Round the tail of a driverless truck runs a rubber safety edge, 40 mm deep, on a 40 × 6 mm rim of flat bar, whose top needs a rigid carrier. Coordinates: x behind the load axle, y from the centre line. The body is 830 mm wide up to x 995; behind it a skirt, 810 mm wide with 100 mm corner radii, ends at x 1325. Six welded lugs with M8 threads offer a level seat at (720, ±443), (940, ±443) and (1353, ±250), placed to about 1 mm. On top, two shelves with 6.6 mm holes at (1030, ±440) and (1200, ±440) hold scanners, 80 mm in diameter, at (1328, ±425); the scanners must stay inside the rubber. The edge's cable goes down at (1170, 485). Rubber included, stay within y ±620 and x 1500. If the truck backs into something, the drive can push with 5.6 kN. 150 a year.

The carrier has to wrap round three sides and sit on six level lugs. One flat U-shaped plate does this without joints to line up. I cut it by laser from 8 mm S235, and the rim is welded under its outer edge.

Its outer edge lies at y ±520 and x 1405, with 190 mm corner radii. That corner just encloses the scanners: their outer side comes 2.4 mm short of the edge. The inner edge stays 2 mm off the body and 4 mm off the skirt, so welded tolerances don't stop it going on.

Behind the skirt the band is 76 mm wide. Pushed at its middle with 5.6 kN between screws 500 mm apart, it sees 700 N m, or 91 MPa.

The lugs are only placed to about 1 mm, so their M8 screws get 11 mm holes. The shelves screw into M6 threads in the plate. A 16 mm hole with a grommet passes the edge's cable.

The model, in FreeCAD:

```python
"""Bumper plate."""

import math

import FreeCAD as App
import Part
from FreeCAD import Vector


def grid(xs, ys):
    return [(x, y) for x in xs for y in ys]


def both(v):
    return (-v, v)


SIDES = (-1, 1)  # near, far
CLEAR = {3: 3.4, 4: 4.5, 5: 5.5, 6: 6.6, 8: 9, 10: 11, 12: 13.5, 16: 17.5, 20: 22}
EDGE_BREAK = 0.3  # filed or sanded on the cut edges that a hand meets
BODY_HALF = 415
BODY_END = 995
SKIRT_HALF = 405
SKIRT_X = 1325
SKIRT_R = 100
SKIRT_CABLE_HOLE = (1170, 140)
BUMPER_START, BUMPER_HALF, BUMPER_X, BUMPER_R = 675, 520, 1405, 190
BUMPER_T = 8
BUMPER_SCREWS = grid((720, 940), both(BODY_HALF + 28)) + grid((SKIRT_X + 28,), both(250))
EDGE_CABLE_HOLE = (SKIRT_CABLE_HOLE[0], BUMPER_HALF - 35)
SHELF_SCREWS = [(1030, 440), (1200, 440)]


def field(x0, x1, y0, y1):
    return Part.makeBox(x1 - x0, y1 - y0, BUMPER_T, Vector(x0, y0, 0))


def holes(d, points):
    return [Part.makeCylinder(d / 2, BUMPER_T + 2, Vector(x, y, -1)) for x, y in points]


def break_edges(plate, corners):
    """Chamfers the plate's outline, above and below, and its sharp corners; round holes stay as cut."""
    outline = [e for e in plate.Edges if len(e.Vertexes) == 2 and e.BoundBox.ZLength < 0.01]
    middles = [Vector(x, y, BUMPER_T / 2) for x, y in corners]
    sharp = [e for e in plate.Edges
             if e.BoundBox.ZLength > 1 and any(e.CenterOfMass.distanceToPoint(m) < 0.01 for m in middles)]
    return plate.makeChamfer(EDGE_BREAK, outline + sharp)


def u_shape(x0, x1, half, r):
    """A full rectangle with round rear corners; a smaller one cut from it leaves the U."""
    k = r * (1 - math.sqrt(0.5))
    a, b = Vector(x0, -half, 0), Vector(x1 - r, -half, 0)
    c, d = Vector(x1, r - half, 0), Vector(x1, half - r, 0)
    e, f = Vector(x1 - r, half, 0), Vector(x0, half, 0)
    plan = Part.Wire([
        Part.LineSegment(a, b).toShape(),
        Part.Arc(b, Vector(x1 - k, k - half, 0), c).toShape(),
        Part.LineSegment(c, d).toShape(),
        Part.Arc(d, Vector(x1 - k, half - k, 0), e).toShape(),
        Part.LineSegment(e, f).toShape(),
        Part.LineSegment(f, a).toShape(),
    ])
    return Part.Face(plan).extrude(Vector(0, 0, BUMPER_T))


plate = u_shape(BUMPER_START, BUMPER_X, BUMPER_HALF, BUMPER_R)
plate = plate.cut(u_shape(BUMPER_START, SKIRT_X + 4, SKIRT_HALF + 4, SKIRT_R + 4))
plate = plate.cut(field(BUMPER_START, BODY_END + 4, *both(BODY_HALF + 2)))

drills = holes(CLEAR[10], BUMPER_SCREWS)  # wide, for the welded lugs
drills += holes(6, [(x, s * y) for x, y in SHELF_SCREWS for s in SIDES])
drills += holes(16, [EDGE_CABLE_HOLE])
for drill in drills:
    plate = plate.cut(drill)

corners = grid((BUMPER_START,), both(BUMPER_HALF) + both(BODY_HALF + 2))
corners += grid((BODY_END + 4,), both(SKIRT_HALF + 4))
result = break_edges(plate, corners)
Part.show(result)
```
